Where a water tube leaves the housing of a turning joint, a cap has to turn with the tube and keep spray and garnet out of the hole in the fixed lid. Heights are from the lid's top face, on the joint's axis: the lid's hole is 16.5 mm; inside it a 13 mm plastic sleeve round the 6.35 mm tube ends in a shoulder at −4.2 mm, with an M10 × 1 thread 7 mm long above; a V-ring for a 16 mm seat, 4.5 mm high and 24 mm across when fitted, must press its lip on the lid; and a gland nut on the tube starts at 7.9 mm. The joint swings ±120 degrees, nothing may stand more than 17 mm from the axis, and 150 are needed a year.

The cap carries no load, works wet and screws onto plastic, so it is turned from acetal rod.

A 16 mm stem, 6.7 mm long, goes down into the lid's hole with 0.25 mm all round and seats on the sleeve's shoulder. Its M10 × 1 thread is 8.5 mm deep for a 7 mm stud, so the shoulder always seats first. A thread locker for plastics keeps the V-ring's drag from unscrewing it. The same stem is the V-ring's seat.

The head is 26 mm across, wider than the ring, and shields it from above. It stands 2.5 mm off the lid. The ring needs 4.5 mm, so its upper 2 mm sits in a recess under the head. That keeps the top at 7 mm, under the gland nut.

At the top the bore closes to 6.5 mm, which leaves less than 0.1 mm round the tube.

The part in build123d (millimetres):

```python
"""The cap, upright; z = 0 is the foot of its stem, 4.2 mm below the lid's top face."""

import math
from build123d import *

LEAD_IN = 0.5
SLEEVE_BORE = 6.5
SLEEVE_THREAD = (10, 1)
SLEEVE_END = 7
BUSH_D = 26
BUSH_H = 4.5
BUSH_GAP = 2.5
BUSH_STEM = 16
BUSH_THREAD = SLEEVE_END + 1.5
V_RING_D = 24
V_RING_H = 4.5
A_BUSH_L = 6.7


def level(z, sketch):
    return sketch.moved(Pos(0, 0, z))


def annulus(inner, outer):
    with BuildSketch() as plan:
        Circle(outer)
        Circle(inner, mode=Mode.SUBTRACT)
    return plan.sketch


def chamfered(points):
    """The corners of a profile; a third number chamfers that corner."""
    corners = []
    for k, (u, v, *size) in enumerate(points):
        for other in (points[k - 1], points[(k + 1) % len(points)]) if size else ():
            share = size[0] / math.dist((u, v), other[:2])
            corners.append((u + (other[0] - u) * share, v + (other[1] - v) * share))
        corners += [] if size else [(u, v)]
    return corners


def section(points):
    """A profile in the x-z plane, to revolve about z or to extrude along y."""
    with BuildSketch(Plane.XZ) as profile:
        Polygon(*chamfered(points), align=None)
    return profile.sketch


def bush_profile(stem):
    (d, pitch), thread = SLEEVE_THREAD, BUSH_THREAD
    return [(d / 2, 0), (BUSH_STEM / 2, 0, LEAD_IN), (BUSH_STEM / 2, stem), (BUSH_D / 2, stem), (BUSH_D / 2, stem + BUSH_H, LEAD_IN), (SLEEVE_BORE / 2, stem + BUSH_H),
            (SLEEVE_BORE / 2, thread + 1.6 * pitch), ((d - pitch) / 2, thread + 1.6 * pitch), ((d - pitch) / 2, thread), (d / 2, thread)]


stem = A_BUSH_L

with BuildPart() as piece:
    revolve(section(bush_profile(stem)), Axis.Z)
    extrude(level(stem, annulus(BUSH_STEM / 2, V_RING_D / 2)), V_RING_H - BUSH_GAP, mode=Mode.SUBTRACT)

result = piece.part
```
